An operator console has a folded body 236 mm wide and 220 mm deep, and above it a shallow top tray of the same outline; the part between them joins the two, carries the upper pivot of a 2 kg door, and lets the cables through to the control panel. Seen from above with the middle as datum, the pivot is an M5 screw 100 mm to the right and 100 mm to the front, and the cable hole in the tray above is Ø60, centred 14 mm to the left and 27.5 mm to the front. The console is welded and powder coated, and 60 are made a year.

It only has to tie two welded boxes together at their rims, so a flat frame is enough: 2 mm S235, laser-cut to 236 x 220 mm with R3 corners. There is nothing to fold.

The cable opening is 168 x 115 mm with R8 corners, centred under the Ø60 hole. It stands at least 27 mm clear of that hole all round, so no cable touches a cut edge on its way up. What remains is a rim 20 mm wide at the narrowest, on the left, and 25 mm at the front.

The pivot sits in the front right corner, well clear of the opening: 36 mm lies between its centre and the opening's rounded corner. Two millimetres of sheet won't hold an M5 thread under a swinging door, so a Ø7 hole takes a rivet nut. It is masked from the coat.

CAD program (build123d, mm):

```python
"""Console deck."""

from build123d import *

RIVET_HOLE = {4: 6, 5: 7, 6: 9}
DOOR_PLAY = 4
PIVOT_IN = 10
WASHER_T = 3
CONSOLE = (236, 220, 765)
CONSOLE_SILL = 163
CONSOLE_CAP = 22
CONSOLE_T = 2
HEAD_AT = (-14, -95)
HEAD = (168, 135, 260)


def plate(w, h, t, r=0, holes=()):
    """A flat plate on z = 0; holes: (diameter, places)."""
    with BuildPart() as part:
        with BuildSketch():
            RectangleRounded(w, h, r) if r else Rectangle(w, h)
            for d, places in holes:
                with Locations(*places):
                    Circle(d / 2, mode=Mode.SUBTRACT)
        extrude(amount=t)
    return part.part


CONSOLE_DECK = CONSOLE[2] - CONSOLE_CAP - CONSOLE_T
CONSOLE_DOOR = (CONSOLE[0] - 2 * CONSOLE_T - 2 * DOOR_PLAY, CONSOLE_DECK - CONSOLE_SILL - 2 * WASHER_T)
CONSOLE_PIVOT = (CONSOLE_DOOR[0] / 2 - PIVOT_IN - 2, PIVOT_IN - CONSOLE[1] / 2)
HEAD_MIDDLE = Pos(HEAD_AT[0], HEAD_AT[1] + HEAD[1] / 2)

with BuildPart() as deck:
    add(plate(*CONSOLE[:2], CONSOLE_T, 3, [(RIVET_HOLE[5], [Pos(*CONSOLE_PIVOT)])]))
    with BuildSketch(HEAD_MIDDLE):
        RectangleRounded(HEAD[0], HEAD[1] - 20, 8)
    extrude(amount=CONSOLE_T, mode=Mode.SUBTRACT)

result = deck.part
```
